Please design the solder tag that connects a motor brush. It lies on a flat of the brass brush holder, 3.6 mm wide, over an M1.6 thread, and is clamped by a round-head screw with a washer 3.5 mm across and 0.3 thick. Take the screw's axis and that flat as datum.

Two conductors end on the tag: the brush's 0.4 mm copper pigtail and one lead of up to 0.14 mm². One of them should be held by the tag's shape while it is soldered, since the fitter has one hand free. The tag may overhang the holder on one side.

Current is 0.59 A running and 2.1 A stalled. The motor vibrates with the aircraft. Tags are taken off and refitted at overhaul. Quantity: 1,200 a year.

A strip with a hole and a curled end does both jobs. I cut it by laser from 0.3 mm brass C260, which bends tightly without cracking, then curl it and tin it for soldering.

The strip is 3.4 mm wide, just inside the holder's flat, with a 1.8 mm hole for the M1.6 screw. The narrowest section, beside the hole, is (3.4 - 1.8) × 0.3 = 0.48 mm². At 2.1 A that is 4.4 A/mm², harmless for a short stall.

The curl begins 2.8 mm from the screw. It turns through 270° round a 1.1 mm bore and ends in a 0.4 mm straight leg that nearly closes it. A wire pushed in can't drop out sideways, but it is 0.5 mm thick at most and loose in the bore, so its tip is kinked to jam in the bore and hold it while it is soldered; bent over the end of the curl, it would stick out past the holder's edge. The other is soldered to the flat in a corner beside the curl, where the washer leaves about 0.8 mm free; it covers the rest, and solder must not run under it. The back of the curl stands 1.95 mm from the screw's axis, so it clears the washer by 0.2 mm.

The part in CadQuery (millimetres):

```python
"""Brush lug."""

import cadquery as cq

CLEAR = {1.6: 1.8, 2: 2.2, 2.5: 2.7}  # ISO 273: medium for M1.6, fine for M2 and M2.5
SMALL = 1.6
LUG_W, LUG_T, LUG_REACH, CURL_R, CURL_ANGLE, CURL_LEG = 3.4, 0.3, 2.8, 0.55, 270, 0.4

plate = (
    cq.Workplane("XY")
    .circle(LUG_W / 2)
    .extrude(LUG_T)
    .union(cq.Workplane("XY").box(LUG_REACH, LUG_W, LUG_T, centered=(False, True, False)))
    .faces(">Z")
    .workplane(origin=(0, 0, 0))
    .hole(CLEAR[SMALL])
)
curl = (
    cq.Workplane("YZ", origin=(LUG_REACH, 0, 0))
    .moveTo(0, LUG_T / 2)
    .rect(LUG_W, LUG_T)
    .revolve(CURL_ANGLE, (0, LUG_T + CURL_R, 0), (-1, LUG_T + CURL_R, 0))
)
leg = (
    cq.Workplane("XY")
    .box(LUG_T, LUG_W, CURL_LEG, centered=(False, True, False))
    .translate((LUG_REACH - CURL_R - LUG_T, 0, LUG_T + CURL_R - CURL_LEG))
)

result = plate.union(curl).union(leg)
```
